This part carries a plasma source's power devices and leads their estimated 107 W into a block with 32 °C water, staying dry and under 90 °C. From the power board's centre on the cooled face, x towards the block and z outwards, a 1 mm insulator starts at x = 74.5 on the block's face (y ±49.5, z -22 to 27), with M6 threads at y ±12, z 10 for bolts in 9.3 mm sleeves, and water plugs 13.2 mm wide at y ±22, z -11; earthed side plates bear at y ±84, their M5 screws at x -13.5, z -11 carrying up to 164 N. M3 screws hold transistors at x -24, -5, 14, 33, y 36, a rectifier at (0, -69), the board at (±40, ±58) and a switch at (41.1, 80.2) and (18.9, 69.9); an M4 cut-out sits at (-28, 73), covers start at z -20, and 400 are needed yearly.

Heat has to travel sideways to the block, so thickness matters most. From the transistors' mean position to the block is 70 mm. Spread over the full width, 107 W drops 107 x 0.070 / (167 x 0.168 x 0.019) = 14 K in a 19 mm plate. I estimate the plate at 78 °C, still to be tested; half the thickness would add another 14 K and pass 90 °C. The covers allow no more than 20 mm.

A foot 14 mm thick rises 25 mm at the block end. It makes the contact face 99 x 44 mm instead of 99 x 19 mm, and holds the two 9.5 mm holes for the sleeved bolts. Plate and foot are milled from one piece of 6061-T6, so the heat crosses no joint between them.

Two notches, 16 mm wide and 3 mm deep, clear the water plugs. They open at the back, so a weeping plug drains away from the electronics.

The ends bear on the side plates and have M5 threads 12 mm deep. The metal stays uncoated for thermal and earth contact.

The model, in build123d:

```python
"""Cold plate. Its foot leads the power stage's heat into the water-cooled outlet block, so that all tubes and fittings stay outside the case."""

from build123d import *

X, Y, Z = Vector(1, 0, 0), Vector(0, 1, 0), Vector(0, 0, 1)
BOTH = (-1, 1)
PIPE = 13.16
JACK = 2.84  # 4-40 UNC
PITCH = {3: 0.5, 4: 0.7, 5: 0.8, 6: 1.0, PIPE: 1.337, JACK: 0.635}
TAP_DRILL = {3: 2.5, 4: 3.3, 5: 4.2, 6: 5, PIPE: 11.5}
WIDTH = 184
MID = WIDTH / 2
FLOOR = 8
INSIDE = MID - FLOOR
PLATE_SCREWS = [(77.5, 71), (77.5, -43), (314, 71), (331, -67)]  # into the cold plate, a post, the pillar and a post
POST_TAP = 12
OUTLET_X = 198.5
LEG_PITCH = 77
BLOCK_W = 99
SIDE = BLOCK_W / 2
TAP = 9.5  # depth of the small blind threads
TUBE_R = 22
TURN_Y = 71
GAP = 1
BACK = -32
JOINT = (LEG_PITCH - GAP) / 2
BOLT_SEAT_X = 24
BOLT_HOLE_D = 9.5
COLD_T, COLD_X, COLD_Y = 19, 91, 60
COLD_START, COLD_END = -45, OUTLET_X + BACK - GAP - COLD_X
FOOT_T, FOOT_H, FOOT_BOLT_Y, PLUG_NOTCH = JOINT - BOLT_SEAT_X, 25, 50, 16
FOOT_THREADS = [(BACK, FOOT_BOLT_Y, s * 12) for s in BOTH]
FOOT_HOLES = [(COLD_END, z, COLD_Y - y) for _, y, z in FOOT_THREADS]
NOTCH_TOP, NOTCH_DEPTH = COLD_Y - TURN_Y + PLUG_NOTCH / 2, 3
COLD_ENDS = [(PLATE_SCREWS[0][0] - COLD_X, s * INSIDE, COLD_Y - PLATE_SCREWS[0][1]) for s in BOTH]
POWER_MOUNTS = [(s * 40, t * 58) for s in BOTH for t in BOTH]
FETS = [(x, 36) for x in (-24, -5, 14, 33)]
RECTIFIER = (0, -69)
PLATE_SWITCH = (-28, 73)
LID_SIZE = (28, 16)
LID_PLUNGER = 1
LID_SWITCH, LID_HOLES = (30, INSIDE - LID_PLUNGER - LID_SIZE[1] / 2), [(s * 11.1, s * 5.15) for s in BOTH]
LID_SCREWS = [(LID_SWITCH[0] + x, LID_SWITCH[1] + y) for x, y in LID_HOLES]


def at(points, way=Z, lift=0):
    """A place at each point, lifted along the way that its z axis points."""
    return [Plane(Vector(p) + way * lift, x_dir=Z if way.X else X, z_dir=way).location for p in points]


def brick(x, y, z, mode=Mode.ADD):
    with Locations((sum(x) / 2, sum(y) / 2, sum(z) / 2)):
        Box(*[abs(b - a) for a, b in (x, y, z)], mode=mode)


def disc(d, z0, z1, mode=Mode.ADD):
    with Locations((0, 0, (z0 + z1) / 2)):
        Cylinder(d / 2, abs(z1 - z0), mode=mode)


def drill(places, d, depth):
    with Locations(places):
        disc(d, -depth, 0, Mode.SUBTRACT)


def tap(places, size, depth):
    drill(places, TAP_DRILL[size], depth + 1.5 * PITCH[size])
    drill(places, size, depth)


def foot_cuts():
    drill(at(FOOT_HOLES, X, NOTCH_DEPTH), BOLT_HOLE_D, FOOT_T + NOTCH_DEPTH)
    with BuildSketch(Plane.YZ.offset(COLD_END), mode=Mode.PRIVATE) as notches, Locations([(s * TUBE_R, -COLD_T) for s in BOTH]):
        SlotOverall(2 * (COLD_T + NOTCH_TOP), PLUG_NOTCH, rotation=90)
    extrude(notches.sketch, NOTCH_DEPTH, both=True, mode=Mode.SUBTRACT)


with BuildPart() as p:
    brick((COLD_START, COLD_END), (-INSIDE, INSIDE), (-COLD_T, 0))
    brick((COLD_END - FOOT_T, COLD_END), (-SIDE, SIDE), (0, FOOT_H))
    foot_cuts()
    tap(at(POWER_MOUNTS + FETS + [RECTIFIER] + LID_SCREWS), 3, TAP)
    tap(at([PLATE_SWITCH]), 4, TAP)
    for s, point in zip(BOTH, COLD_ENDS):
        tap(at([point], Y * s), 5, POST_TAP)

result = p.part
```
